This is the front frame of a plug-in rectifier. Datum: centre of its front face, x right, z up, y rearward; mm.

- Case behind: 95.5 x 40.8; its cover spans x −46.95 to 47.75, and the left wall outside it starts only at y 8.1. Room: 104 x 44; the shelf begins at y 8.5.
- Grille: raised field 76 x 36 with round ends, flush at y 0; rim 80.4 x 40.4 plus two corner ears, y 1.5 to 2.2. The ears are 24 x 9.4, their round outer ends centred on screws at x −37.5, z 15.5 and x 37.5, z −15.5; the bracket behind starts at y 4.
- Three lamp guides, 3.4 x 1.8, at x −45, z 0 and ±7.3, to be held.
- Lock slider: 4.4 high at z 16.7, x 40.3 to 48.7, moves 4 left. Stop it at both ends and give its sprung arm a click; the arm's tip is at x 44.2, z 10.1 when locked.
- Handle, x 45.5 to 47.3, swings out from z −18 to 18.2; a fingertip needs room on its left.
- Openings for fixing, y 14 to 16.8: left wall, inner face x −46.95, z ±11.2, 4.1 high; right plate, inner face x 43.95, z 3.2, 10.6 high.
- Load: 85 N forward through the slider.
- Flame-retardant; 100,000 a year.

So many openings, stops and recesses in one visible piece call for injection moulding. PC-ABS V0 gives flame resistance and some spring. The face is 2.2 mm, thinned to 1.5 mm over the grille's rim, and the skirt is drafted 0.5 degrees.

Three hooks reach through the given openings. Their 0.75 mm barbs stay within the 0.8 mm left wall, so nothing rubs in the shelf. Side actions form them. Two ribs flank the case's cover, so a sideways push cannot free a hook; the right one also stops the slider.

The window ends the slider's other travel, and a peaked ridge gives the click at mid-travel. Beside the handle a 6.5 mm deep scoop widens the 3.4 mm slot by about 2 mm. Lamp holes are 0.06 mm under size, to grip the guides.

The 85 N pull ends in the hooks, which must be tested.

CAD program (FreeCAD, mm):

```python
"""Bezel; its face is y = 0, and the face's centre, the brief's datum, lies at z = 22.6."""

import math
import FreeCAD as App
import Part
from FreeCAD import Vector

BEZEL_W, BEZEL_H, BEZEL_D, BEZEL_R = 103, 43.6, 8, 1.5
FACE, SKIRT, DRAFT, PLAY = 2.2, 1.6, 0.5, 0.1  # walls
MID_Z = 22.6  # height of the face's centre
AIR_W, AIR_H = 76.6, 36.8
LAMP_X, LAMP_PITCH, LAMP_W, LAMP_H = -45, 7.3, 3.4, 1.8
LAMPS_Z = [MID_Z + k * LAMP_PITCH for k in (-1, 0, 1)]
SLOT_X = 45.3  # left edge of the handle's slot
SCOOP_Z, SCOOP_DRAFT, SCOOP_WALL, SCOOP_TOP = 25, 2, 1.4, 31.5  # finger scoop; its wall stops under the slider's detent
SCOOP = [(-0.1, 3.2, 12), (0.4, 2.5, 11.5), (1.5, 2, 10.5), (3.5, 1.7, 9.5), (6.5, 1.5, 8.5)]  # depth, reach from the slot, half length
CASE_W = 95.5
CASE_H = 40.8
SHEET = 0.8
OUT_X, IN_X = CASE_W / 2, CASE_W / 2 - SHEET
BOTTOM, TOP = MID_Z - CASE_H / 2, MID_Z + CASE_H / 2
HANDLE_X = 45.5
LATCH_T = 1.5
LATCH_X = HANDLE_X - PLAY / 2 - LATCH_T
HOOKS = [(-IN_X, -1, MID_Z - 11.2, 3.5), (-IN_X, -1, MID_Z + 11.2, 3.5), (LATCH_X, 1, 25.8, 10)]
HOOK_T = 1.6
BARB = 0.75
BARB_Y = 14
HOOK_END = 16.5
RIB_T = 1
RIBS = [(-IN_X - PLAY - RIB_T, 39.8), (OUT_X + PLAY, 41.8)]  # flank the cover, so that a push from the side frees no hook
GRILLE_W, GRILLE_H, GRILLE_R, GRILLE_T = 80.4, 40.4, 17.5, 0.7  # its rim lies in a recess behind the bezel's face
TIP_ROOM = 0.4  # pockets in the bezel for the tips of the grille's screws
EARS = [(-37.5, 15.5), (37.5, -15.5)]
EAR_L = 24
POST_D = 4.2
POST_H = 2.5
BRACKET_Y = FACE - GRILLE_T + POST_H
WINDOW_X, WINDOW_END, WINDOW_Z, WINDOW_H = 36.3, 48.7, 39.3, 4.6
TRAVEL = 4
PLATE_T = BRACKET_Y - FACE - 2 * PLAY
DETENT_Z = 33.6
BUMP_X = 44.2
BUMP = (2, 0.9)
DETENT, RIDGE_W, RIDGE_FALL, RIDGE_H = 0.75, 5, 0.9, 1.5  # lift at the peak; the flanks still press at either end
PIPE_PRESS = 0.06


def join_arcs(arcs):
    """Closed wire of the arcs, with straight lines between them."""
    edges = []
    for arc, following in zip(arcs, arcs[1:] + arcs[:1]):
        edges.append(arc.toShape())
        edges.append(Part.LineSegment(arc.EndPoint, following.StartPoint).toShape())
    return Part.Wire(edges)


def rounded_rect(width, height, radius, y, x=0, z=MID_Z):
    arcs = []
    for quarter, (i, j) in enumerate([(1, 1), (-1, 1), (-1, -1), (1, -1)]):
        cx = x + i * (width / 2 - radius)
        cz = z + j * (height / 2 - radius)
        angles = [(quarter + part) * math.pi / 2 for part in (0, 0.5, 1)]
        points = [Vector(cx + radius * math.cos(a), y, cz + radius * math.sin(a)) for a in angles]
        arcs.append(Part.Arc(*points))
    return join_arcs(arcs)


def rounded_slot(length, width, y, x=0, z=MID_Z):
    """Wire with round ends; the length is overall, along x."""
    r = width / 2
    a = length / 2 - r
    right = Part.Arc(Vector(x + a, y, z - r), Vector(x + a + r, y, z), Vector(x + a, y, z + r))
    left = Part.Arc(Vector(x - a, y, z + r), Vector(x - a - r, y, z), Vector(x - a, y, z - r))
    return join_arcs([right, left])


def to_front(wire, depth):
    """Prism from the wire toward the front."""
    return Part.Face(wire).extrude(Vector(0, -depth, 0))


def drafted_block(width, height, radius, start, end, draft):
    """Rounded block from y = start to y = end, where it is narrower by the draft."""
    inset = abs(end - start) * math.tan(math.radians(draft))
    first = rounded_rect(width, height, radius, start)
    last = rounded_rect(width - 2 * inset, height - 2 * inset, radius - inset, end)
    return Part.makeLoft([first, last], True, True)


def drafted_box(x, z, width, height, end):
    """Box with its lower left corner at x and z, from the back of the face to y = end."""
    inset = (end - FACE) * math.tan(math.radians(DRAFT))
    return Part.makeWedge(
        x, FACE, z, z + inset, x + inset,
        x + width, end, z + height, z + height - inset, x + width - inset,
    )


def front_face(shape):
    return min(shape.Faces, key=lambda face: face.CenterOfMass.y)


def make_hook(width):
    """About the wall's inner face, with the barb toward +x."""
    hook = drafted_box(-HOOK_T - PLAY, -width / 2, HOOK_T + BARB + 2 * PLAY, width, HOOK_END)
    gap = Part.makeBox(1 + PLAY, BARB_Y - BEZEL_D, width, Vector(-PLAY, BEZEL_D, -width / 2))
    corners = [(-2 * PLAY, HOOK_END), (1, BARB_Y), (1, HOOK_END), (-2 * PLAY, HOOK_END)]
    triangle = Part.makePolygon([Vector(x, y, -width) for x, y in corners])
    lead_in = Part.Face(triangle).extrude(Vector(0, 0, 2 * width))
    return hook.cut(gap).cut(lead_in)


def make_bezel_hollow():
    hollow = drafted_block(BEZEL_W - 2 * SKIRT, CASE_H + 2 * PLAY, BEZEL_R / 3, FACE, BEZEL_D, -DRAFT)
    outline = rounded_rect(GRILLE_W + 2 * PLAY, GRILLE_H + 2 * PLAY, GRILLE_R, FACE)
    recess = [to_front(outline, GRILLE_T)]
    pockets = []
    for x, z in EARS:
        width = GRILLE_H - 2 * abs(z)
        middle = x - math.copysign(EAR_L - width, x) / 2
        ear = rounded_slot(EAR_L + 2 * PLAY, width + 2 * PLAY, FACE, middle, MID_Z + z)
        recess.append(to_front(ear, GRILLE_T))
        tip = Vector(x, FACE - GRILLE_T, MID_Z + z)
        pockets.append(Part.makeCylinder(POST_D / 2, TIP_ROOM, tip, Vector(0, -1, 0)))
    return hollow.multiFuse(recess + pockets).removeSplitter()


def make_scoop():
    """Room for a fingertip beside the handle: the face rolls over into it, and both ends run out into the slot's side."""
    sections = []
    for y, reach, half in SCOOP:
        x = SLOT_X + PLAY + y * math.tan(math.radians(SCOOP_DRAFT))
        edges = []
        for poles in (
            [(0, -half), (0, -0.6 * half), (-reach, -0.7 * half), (-reach, 0)],
            [(-reach, 0), (-reach, 0.7 * half), (0, 0.6 * half), (0, half)],
        ):
            curve = Part.BezierCurve()
            curve.setPoles([Vector(x + u, y, SCOOP_Z + v) for u, v in poles])
            edges.append(curve.toShape())
        corners = [(0, half), (half / 4, half), (half / 4, -half), (0, -half)]
        points = [Vector(x + u, y, SCOOP_Z + v) for u, v in corners]
        edges += [Part.LineSegment(a, b).toShape() for a, b in zip(points, points[1:])]
        sections.append(Part.Wire(edges))
    return Part.makeLoft(sections, True, False, False, 8)


def make_scoop_wall():
    wall = drafted_box(0, 0, SLOT_X, SCOOP_TOP, BEZEL_D)
    return wall.common(make_scoop().translated(Vector(-SCOOP_WALL, 0, 0)))


bezel = drafted_block(BEZEL_W, BEZEL_H, BEZEL_R, BEZEL_D, 0, DRAFT)
bezel = bezel.makeFillet(0.5, front_face(bezel).Edges)
bezel = bezel.cut(make_bezel_hollow())

air_and_lamps = [to_front(rounded_slot(AIR_W, AIR_H, FACE), FACE)]
for z in LAMPS_Z:
    lamp = rounded_slot(LAMP_W - PIPE_PRESS, LAMP_H - PIPE_PRESS, FACE, LAMP_X, z)
    air_and_lamps.append(to_front(lamp, FACE))
window = to_front(
    rounded_rect(WINDOW_END - WINDOW_X, WINDOW_H, 0.5, FACE, (WINDOW_X + WINDOW_END) / 2, WINDOW_Z),
    FACE,
)
slot = to_front(
    rounded_rect(
        WINDOW_END - SLOT_X, WINDOW_Z - BOTTOM, 0.5, FACE, (SLOT_X + WINDOW_END) / 2, (BOTTOM + WINDOW_Z) / 2
    ),
    FACE,
)
for opening in air_and_lamps + [window.fuse(slot).removeSplitter()]:
    bezel = bezel.cut(opening)
bezel = bezel.removeSplitter()

front = front_face(bezel)
inner_wires = [w for w in front.Wires if not w.isSame(front.OuterWire)]
rims = [e for w in inner_wires if w.Length > 20 for e in w.Edges]
bezel = bezel.makeChamfer(0.4, rims)

for x, way, z, width in HOOKS:
    hook = make_hook(width).rotated(Vector(0, 0, 0), Vector(0, 1, 0), 90 - 90 * way)
    bezel = bezel.fuse(hook.translated(Vector(x, 0, z))).removeSplitter()

bezel = bezel.fuse(make_scoop_wall()).removeSplitter().cut(make_scoop())

for x, z in RIBS:
    rib = drafted_box(x, z, RIB_T, TOP + 0.5 - z, BEZEL_D)
    bezel = bezel.fuse(rib).removeSplitter()

# ridge that the slider's detent clicks over
half = RIDGE_W / 2
peak = Vector(BUMP_X - TRAVEL / 2, FACE, DETENT_Z - BUMP[1] + DETENT)
profile = [(0, 0), (-half, -RIDGE_FALL), (-half, -RIDGE_H), (half, -RIDGE_H), (half, -RIDGE_FALL), (0, 0)]
outline = Part.makePolygon([peak + Vector(x, 0, z) for x, z in profile])
ridge = Part.Face(outline).extrude(Vector(0, PLATE_T, 0))

result = bezel.fuse(ridge).removeSplitter()
Part.show(result)
```
